- A side rail of a calf support, 400 a year. It runs straight back from the ankle's hinge axis; all distances are from that axis.
- Clamps, brace and drive support all have saddles for an 18 mm round rail.
- Front: an ankle pivot butts against the end at 24 mm. Its shank enters the rail and is turned to suit it; a 4 mm cross pin goes in at 34 mm, from the side.
- The drive support is welded on at 51 to 59 mm, a box lid from 59.5 to 147 mm, and the brace that carries the rail at 115 mm.
- Two strap clamps, centred at 232 and 348 mm and 46 mm long, each held from above by two M3 screws 22 mm apart.
- Load: 100 N at 285 mm from the leg, and 22 N m from the drive ahead of the brace.

Three things are welded to this rail, so it is 304 tube. The outside is given; the wall is mine to choose.

The clamp screws decide it. They thread straight into the tube, and a 3 mm wall gives M3 six turns of thread where 1.5 mm would give three. Strength then follows: 18 x 3 mm has 459 mm³, so the drive's 22 N m makes 48 MPa at the brace, and the leg's 100 x 0.17 = 17 N m makes 37.

I saw it to 358 mm, from the pivot's shoulder to 382 mm, 11 mm past the last clamp. The four M3 holes are drilled and tapped in a jig. The cross pin's 4 mm hole waits until the frame is welded and the pivot is set true, and is then drilled through both.

The part in build123d (millimetres):

```python
"""Right tube."""

from collections import namedtuple
from build123d import *

TUBE_D = 18
TUBE_REAR = -382
TUBE_FRONT = -24
TUBE_WALL = 3
EYE_PIN_X = -34
CLAMPS_X = (-348, -232)
CLAMP_SCREW_X = 11
HOOK_X = -148
HOOK_SCREWS = (-20, 20)
CHAIN_X = -62


def outline(corners, inset=0.0):
    """A sketch through corners (x, y) or (x, y, radius), drawn in by inset."""
    with BuildSketch() as sketch:
        with BuildLine():
            Polyline(*[c[:2] for c in corners], close=True)
        make_face()
        for x, y, radius in (c for c in corners if len(c) > 2 and c[2]):
            fillet(sketch.vertices().sort_by_distance((x, y, 0))[0], radius)
        if inset:
            offset(amount=-inset, kind=Kind.INTERSECTION)
    face = sketch.face()
    return face if face.normal_at().Z > 0 else -face


def half_section(steps):
    """The half section of a round piece from (diameter, z) steps, to be revolved about z."""
    return Plane.XZ * outline([(d / 2, *rest) for d, *rest in steps])


Y = Vector(0, 1, 0)
Z = Vector(0, 0, 1)
PITCH = {3: 0.5, 4: 0.7, 5: 0.8, 6: 1, 8: 1.25, 10: 1}  # M10 is fine
Bore = namedtuple("Bore", "at along d depth thread thread_depth reamed sink", defaults=(0, 0, False, 0))


def tapped(at, along, size, depth, through=False):
    depth += 2.1 * PITCH[size] * through
    return Bore(at, along, round(size - PITCH[size], 1), depth + (2 if through else 3) * PITCH[size], size, round(depth, 2))


def drill(bores):
    """Inside a part: drilled holes with their points, threads and countersinks."""
    for b in bores:
        steps = [(0, 0), (b.sink or b.thread or b.d, 0)]
        if b.sink:
            steps.append((b.d, (b.sink - b.d) / 2))
        if b.thread:
            steps += [(b.thread, b.thread_depth), (b.d, b.thread_depth)]
        steps += [(b.d, b.depth), (0, b.depth + 0.3 * b.d)]
        if b.sink == 0:
            steps[:2] = [(0, -0.5), (steps[1][0], -0.5)]
        revolve(Plane(b.at, z_dir=b.along) * half_section(steps), Axis(b.at, b.along), mode=Mode.SUBTRACT)


EYE_PIN_BORES = [Bore((EYE_PIN_X, TUBE_D / 2, 0), -Y, 4, TUBE_D + 1)]


def tube_bores(left):
    """The left tube also carries the pendant's hook and the pointer's chain."""
    bores = [tapped((x + side * CLAMP_SCREW_X, 0, TUBE_D / 2), -Z, 3, TUBE_WALL, through=True) for x in CLAMPS_X for side in (-1, 1)]
    return bores + [tapped((x, TUBE_D / 2, 0), -Y, 3, TUBE_WALL, through=True) for x in (CHAIN_X, *(HOOK_X + x for x in HOOK_SCREWS)) if left]


left = False

with BuildPart() as tube:
    with BuildSketch(Plane.YZ.offset(TUBE_REAR)):
        Circle(TUBE_D / 2)
        Circle(TUBE_D / 2 - TUBE_WALL, mode=Mode.SUBTRACT)
    extrude(amount=TUBE_FRONT - TUBE_REAR)
    drill(tube_bores(left) + EYE_PIN_BORES)

result = tube.part
```
